A mains socket for heaters sits low inside a laboratory station, under a block that is sometimes cooled and then drips. This piece keeps the drops off the socket and its plug.

Datum: the socket's axis on the wall's inner face; x points away from the wall, z up.
- Socket: flange 40 x 40 mm, held through the wall by two M4 screws, one 14 mm toward -y and 14 mm up, the other at the opposite corner. Its leads pass through a 22 mm hole in the wall.
- Plug: 36 mm across as far as x 59, then tapering to its cord at x 73. It is twisted and pulled out by hand.
- Coolant tubes cross the wall 36 mm above the axis, and a valve on one of them reaches down to 26 mm above it.
- Surroundings: condensate, solvent vapour, and a block at up to 200 °C higher up.

We need 60 a year.

Drops fall from above, so a roof is enough, and open sides leave room for a hand on the plug. I clamp the piece between the wall and the socket's flange: the socket's own two screws hold it, and it needs no fixing of its own.

It is one 1 mm sheet of 304 stainless with a single bend. Stainless takes the condensate, vapour and heat without a coating. The upright part has the 22 mm hole for the leads and two 4.5 mm screw holes.

The roof reaches 80 mm from the wall, 7 mm past the plug's tail, and is 76 mm wide, 20 mm more than the plug on each side. It falls 4 mm toward its free edge, so water runs off beyond the plug and not back to the wall. Even so it clears the plug's full diameter by 3 mm, and at 25 mm above the axis it stays below the coolant tubes and their valve.

CAD program (CadQuery, mm):

```python
"""Drip hood. About the socket's middle on the front wall; its roof falls toward the rear and sheds condensate beyond the plug."""

import math
import cadquery as cq

SIDES = (-1, 1)
CLEAR = {3: 3.4, 4: 4.5, 5: 5.5, 6: 6.6, 8: 9}

SOCKET_FLANGE, DRIP_HOOD, DRIP_T = 40, (80, 76), 1  # the heaters' socket, and the length and width of the hood over it

long, wide = DRIP_HOOD
bottom, bend, tip = -SOCKET_FLANGE / 2 - 2, 24.5, 20.5
fall = math.atan2(bend - tip, long - DRIP_T / 2)
miter = DRIP_T / 2 * math.tan((math.pi / 2 + fall) / 2)
dx, dz = DRIP_T / 2 * math.sin(fall), DRIP_T / 2 * math.cos(fall)

hood = (
    cq.Workplane("XZ")
    .polyline([
        (0, bottom),
        (DRIP_T, bottom),
        (DRIP_T, bend - miter),
        (long - dx, tip - dz),
        (long + dx, tip + dz),
        (0, bend + miter),
    ])
    .close()
    .extrude(wide / 2, both=True)
)

# The sheet is bent at an inner radius of its thickness.
hood = hood.edges(cq.selectors.NearestToPointSelector((0, 0, bend + miter))).fillet(2 * DRIP_T)
hood = hood.edges(cq.selectors.NearestToPointSelector((DRIP_T, 0, bend - miter))).fillet(DRIP_T)

socket = cq.Workplane("YZ").circle(22 / 2).extrude(DRIP_T)
screws = cq.Workplane("YZ").pushPoints([(-s * 14, s * 14) for s in SIDES]).circle(CLEAR[4] / 2).extrude(DRIP_T)

result = hood.cut(socket).cut(screws)
```
